Each digit of a prosthetic hand is driven at one end and runs on a pin at the other. Distances are from the face of the plastic post that holds the pin.
- Post: an M3 threaded insert, flush with the face, 5 mm deep.
- Digit: a plastic bush, 4.0 mm bore and 5.2 mm long, turning through up to 98°. It needs about 0.4 mm of end play at each side.
- Head: in an 8 mm recess of the digit; nothing may stand more than 8 mm from the post's face.
- Put in from outside with a screwdriver.
- Load: 50 N sideways, half of a 100 N push on the hand.
- Damp and sweat. 100 a year.

A shoulder screw is pivot and fastener in one. I turn it from 303 stainless, which cuts freely and resists damp, though sweat may pit it in time, and mill the slot.

The shoulder is 3.9 mm in diameter, 0.1 mm under the bush's bore, and 6.0 mm long: the 5.2 mm bush plus 0.4 mm at each end. It seats on the insert, so tightening the screw can't pinch the digit. The screw goes in with thread locker, as the swinging digit could otherwise work it loose. The 7 mm head keeps the bush on and is 1.8 mm high, so the pin ends 7.8 mm from the post.

The M3 thread needs a relief under the shoulder, 2.3 mm in diameter and 1 mm long, so that the shoulder seats fully. This is the weakest section. With no help from the seat, 50 N acting 4 mm away gives 200 N·mm / 1.19 mm³ = 168 MPa, below the steel's yield of about 240.

The model, in build123d:

```python
"""Pivot pin."""

import functools
from build123d import *

PIN_D, PIN_PLAY, PIN_HEAD, PIN_HEAD_H, PIN_THREAD, PIN_SLOT = 4, 0.1, 7, 1.8, 5, 1
PIN_SCREW = 3
PIN_NECK = 2.3
PIN_RELIEF = 1
SMALL_EDGE = 0.3
BUSH_L = 4.5
BUSH_FLANGE_T = 0.7
END_PLAY = 0.4
PIN_SHOULDER = BUSH_L + BUSH_FLANGE_T + 2 * END_PLAY
EDGE = 0.5
LOW = (Align.CENTER, Align.CENTER, Align.MIN)
CUT = Mode.SUBTRACT


def turned(*profile):
    """A piece about Z through (radius, z) corners."""
    with BuildPart() as piece:
        with BuildSketch(Plane.XZ):
            with BuildLine():
                Polyline(*profile, close=True)
            make_face()
        revolve(axis=Axis.Z)
    return piece.part


@functools.cache
def make_pivot_pin():
    """Slotted shoulder screw; Z = 0 is the shoulder's seat."""
    r, top, screw_r = (PIN_D - PIN_PLAY) / 2, PIN_SHOULDER + PIN_HEAD_H, PIN_SCREW / 2
    with BuildPart() as pin:
        add(turned((0, -PIN_THREAD), (screw_r - EDGE, -PIN_THREAD), (screw_r, EDGE - PIN_THREAD), (screw_r, -PIN_RELIEF), (PIN_NECK / 2, -PIN_RELIEF), (PIN_NECK / 2, 0),
                   (r, 0), (r, PIN_SHOULDER), (PIN_HEAD / 2, PIN_SHOULDER), (PIN_HEAD / 2, top - SMALL_EDGE), (PIN_HEAD / 2 - SMALL_EDGE, top), (0, top)))
        with Locations((0, 0, top - PIN_SLOT)):
            Box(PIN_HEAD + 1, PIN_SLOT, PIN_SLOT, align=LOW, mode=CUT)
    return pin.part


result = make_pivot_pin()
```
